Two of these keys carry the cutting torque from an arbor's flange into the head of a face mill, about 1.04 kN sideways on each, with shocks as the teeth enter the work. Taking the flange's front face as datum, each sits in a 12 mm wide pocket that is open at that face and ends in a full radius 16.5 mm behind it; the pocket's floor lies 15.2 mm from the axis in a flange of 23.5 mm radius, has a 0.5 mm root radius, and holds a tapped M4 hole 8 mm behind the face with 5.8 mm of full thread. In front of the face, the key enters a slot 12.4 mm wide and 7 mm deep, with 0.5 mm chamfers at its mouth, whose floor it must not touch; oil and coolant reach it, and 6,000 are needed a year.

The pocket should take the load and the screw only retain the key, so the width is 11.98 mm, a push fit. The inner end is round like the pocket and stops 0.3 mm short of it.

The key stands 5.5 mm beyond the flange, leaving 1.5 mm to the slot's floor. With a thickness of 8 mm, less its 0.5 mm chamfers, and a rise of 5.5 mm, less the chamfer at the slot's mouth, it bears on about 5 × 7 mm of slot flank: 1.04 kN / 35 mm² = 30 MPa. The chamfers also clear the pocket's root radius.

An 8 mm counterbore, 5 mm deep, sinks an M4 cap head and leaves 2 mm of wall on each side. The 3 mm beneath the head lets an M4 × 8 screw enter the flange by 5 mm, inside its full thread.

I mill it from C45 flat bar, harden it to 42 HRC against bruising, and grind the flanks to width. Oil protects it.

The model, in CadQuery:

```python
"""Drive key.

The origin is on the screw's axis at the pocket's floor, 8 mm behind the flange's front face.
Y points forward, into the cutter's slot, and Z outward from the arbor's axis.
"""

import cadquery as cq

EDGE = 0.5  # usual chamfer and root radius
KEYWAY_W, KEYWAY_L, KEY_END_GAP = 12, 16.5, 0.3
KEY_SCREW_DROP = 8
KEY_T, KEY_RISE, KEY_PLAY = 8, 5.5, 0.02  # a push fit: the keyway drives the key, and the screw only keeps it in
KEY_W = KEYWAY_W - KEY_PLAY
KEYWAY_ROUND = KEY_SCREW_DROP - KEYWAY_L + KEYWAY_W / 2  # centre of the round end, from the screw
KEY_ROUND = KEYWAY_ROUND + KEY_END_GAP
KEY_TOP = KEY_SCREW_DROP + KEY_RISE
KEY_HOLE, KEY_CBORE_D, KEY_CBORE = 4.5, 8, 5


def key_outline(width, round_at):
    """Round at the lower end and square at the upper, about the key's screw."""
    return (
        cq.Workplane("XY")
        .moveTo(-width / 2, round_at)
        .threePointArc((0, round_at - width / 2), (width / 2, round_at))
        .lineTo(width / 2, KEY_TOP)
        .lineTo(-width / 2, KEY_TOP)
        .close()
    )


key = (
    key_outline(KEY_W, KEY_ROUND)
    .extrude(KEY_T)
    .faces("|Z")
    .edges()
    .chamfer(EDGE)
    .faces(">Z")
    .workplane(origin=(0, 0, KEY_T))
    .cboreHole(KEY_HOLE, KEY_CBORE_D, KEY_CBORE)
)

result = key
```
